- Two of these side by side stop a slide's carriage when its control fails.
- Per bumper: about 4.8 J, while the motor goes on pushing with 1,070 N.
- Datum: the flat metal face on which it stands. The carriage's flat end first touches at 17 and may come no closer than 8.2, where other metal parts meet.
- Room around the centre: 11 to each side, of which the carriage's face covers 9.
- The face has one M4 thread in the centre. The screw's button head is 7.6 across and 2.2 high; a steel sleeve, 6 outside and 4 long, goes under it.
- Dry hall, 10 to 40 °C, traces of grease.
- 2,400 a year.

The bumper has 8.8 mm in which to absorb the blow. A stiffness of about 400 N/mm does it in about 8.2 mm: ½ × 400 × 8.25² = 13.6 J, against 4.8 J plus 1,070 N × 8.25 mm = 8.8 J. That leaves little margin, and polyurethane softens as it warms, so it has to be tested at 40 °C.

Polyurethane with a modulus near 58 MPa, about 97 Shore A, gives this stiffness in a tube 15 mm across and 17 long: 58 × 117 / 17 = 399 N/mm. A softer grade would let metal meet. It is ordered by its modulus, because the Shore A scale hardly tells such hard grades apart.

The room around the bumper sets its outside. Polyurethane keeps its volume: squeezed from 17 to 8.75 mm high, the tube widens, bore and all, by √(17 / 8.75) = 1.394, and reaches 7.5 × 1.394 = 10.5 mm from the centre, which leaves 0.5 mm for the belly at mid-height. A tube 18 mm across would be as stiff in a softer grade, 95 Shore A with a modulus near 35 MPa, but would reach 9 × 1.394 = 12.5 mm, 1.5 mm more than there is. The test at 40 °C also has to show that the 3.3 mm wall doesn't fold and the belly stays within the 11 mm.

The 8 mm bore takes the screw head, whose top lies 6.2 mm above the mounting face and so stays out of reach. The floor is 4.4 mm thick and the sleeve 4, so the screw tightens on steel and only nips the floor by 0.4 mm.

At 2,400 a year it is moulded. One degree of draft inside and out frees it, and the mould parts at the widest line, at the foot of the tip's 1 mm chamfer.

CAD program (CadQuery, mm):

```python
"""Bumper."""

import math
import cadquery as cq

BUMPER_D, BUMPER_L, BUMPER_FLOOR, BUMPER_ROOM, BUMPER_HOLE, BUMPER_DRAFT = 15, 17, 4.4, 8, 5.7, 1  # modulus 58 MPa, about 97 Shore A; squeezed, it swells to 21 across
BUMPER_CHAMFER = 1


def bumper_profile():
    """Widest at the foot of the tip's chamfer, where the mould parts."""
    draft, r, tip = math.tan(math.radians(BUMPER_DRAFT)), BUMPER_D / 2, BUMPER_L - BUMPER_CHAMFER
    rim = BUMPER_ROOM / 2 + (BUMPER_L - BUMPER_FLOOR) * draft
    hole = [(rim, BUMPER_L), (BUMPER_ROOM / 2, BUMPER_FLOOR), (BUMPER_HOLE / 2 + BUMPER_FLOOR * draft, BUMPER_FLOOR), (BUMPER_HOLE / 2, 0)]
    return [(r - tip * draft, 0), (r, tip), (r - BUMPER_CHAMFER, BUMPER_L), *hole]


profile = bumper_profile()

result = cq.Workplane("XZ").polyline(profile).close().revolve(360, (0, 0, 0), (0, 1, 0))
```
